Fixed to the lower member of a hand-fed slide, this nut turns the rotation of a Tr16 x 2 steel screw into travel against 700 N, with hand oiling only. Measured from the screw's axis, it rests on a round pad, at least 23 mm across, 13 mm below, which has a central 14 mm hole 11 mm deep and an M6 x 16 screw coming up from a head seat 17 mm under the pad. The slide above passes over it with an arched channel of 14 mm radius about the same axis. The castings won't line the nut up with the screw exactly, so it must find its own line before it is tightened; 4,000 a year are needed.

Phosphor bronze runs well on a steel screw with little oil. The nut is sawn from bar, then turned, bored, threaded and milled.

It is 25 mm long, or 12.5 turns. With 1 mm of thread engagement on a 15 mm mean diameter, 700 N gives about 1.2 MPa, which is low enough for slow wear. The thread has about 0.10 mm of axial play, and a solid nut can't take up more as it wears.

A spigot 13.96 mm in diameter and 10 mm long lets the nut swivel into line with the screw, and carries the thrust into the casting. Its end is tapped M6.

The body is 22 mm wide and rises 11 mm above the axis. Square top corners would reach 15.6 mm and foul the 14 mm channel; with 10 mm radii they reach 11.4 mm.

CAD program (FreeCAD, mm):

```python
"""Feed nut. Thread along z, spigot toward -y. It swivels on the spigot into line with the feed screw before its own screw is tightened."""

from math import radians, tan

import FreeCAD as App
import Part
from FreeCAD import Vector

EDGE = 0.5
THREAD_D = 16
LEAD = 2
CREST_GAP = 0.25
ROOT_W = 0.65
THREAD_ANGLE = 30
RUN_PLAY = 0.04
NUT_L = 25
NUT_W = 22
NUT_TOP = 11
NUT_R = 10
NUT_SEAT = 13
SPIGOT_D = 14
SPIGOT_L = 10
CAP_D = 6
NUT_BORE = THREAD_D - LEAD


def thread_groove(root, mouth, turns):
    """The trapezoidal groove, right-handed, from z = 0 on the +x side."""
    wide = ROOT_W + 2 * abs(mouth - root) * tan(radians(THREAD_ANGLE / 2))
    helix = Part.Wire(Part.makeLongHelix(LEAD, turns * LEAD, root, 0))
    profile = Part.makePolygon([
        Vector(root, 0, -ROOT_W / 2),
        Vector(mouth, 0, -wide / 2),
        Vector(mouth, 0, wide / 2),
        Vector(root, 0, ROOT_W / 2),
        Vector(root, 0, -ROOT_W / 2),
    ])
    return helix.makePipeShell([profile], True, True)


spigot = Part.makeCylinder(
    (SPIGOT_D - RUN_PLAY) / 2, SPIGOT_L, Vector(0, -NUT_SEAT, 0), Vector(0, -1, 0)
)

nut = Part.makeBox(
    NUT_W, NUT_TOP + NUT_SEAT, NUT_L, Vector(-NUT_W / 2, -NUT_SEAT, -NUT_L / 2)
)
top_edges = [
    e for e in nut.Edges
    if e.BoundBox.ZLength > NUT_L / 2 and e.BoundBox.YMin > NUT_TOP - EDGE
]
nut = nut.makeFillet(NUT_R, top_edges)

nut = nut.fuse(spigot)
end_edges = [e for e in nut.Edges if e.BoundBox.YMax < -NUT_SEAT - SPIGOT_L + EDGE]
nut = nut.makeChamfer(EDGE, end_edges)

cap_hole = Part.makeCylinder(
    CAP_D / 2, SPIGOT_L + 1, Vector(0, -NUT_SEAT - SPIGOT_L, 0), Vector(0, 1, 0)
)
bore = Part.makeCylinder(NUT_BORE / 2, NUT_L, Vector(0, 0, NUT_L / 2), Vector(0, 0, -1))
nut = nut.cut(cap_hole).cut(bore)

bore_edges = [
    e for e in nut.Edges
    if isinstance(e.Curve, Part.Circle) and abs(e.Curve.Radius - NUT_BORE / 2) < 1e-6
]
nut = nut.makeChamfer((THREAD_D - NUT_BORE) / 2, bore_edges)

turns = 2 * (NUT_L // (2 * LEAD) + 1) + 1
thread = thread_groove(THREAD_D / 2 + CREST_GAP, NUT_BORE / 2 - CREST_GAP, turns)
thread = thread.translated(Vector(0, 0, -turns * LEAD / 2))

result = nut.cut(thread)
Part.show(result)
```
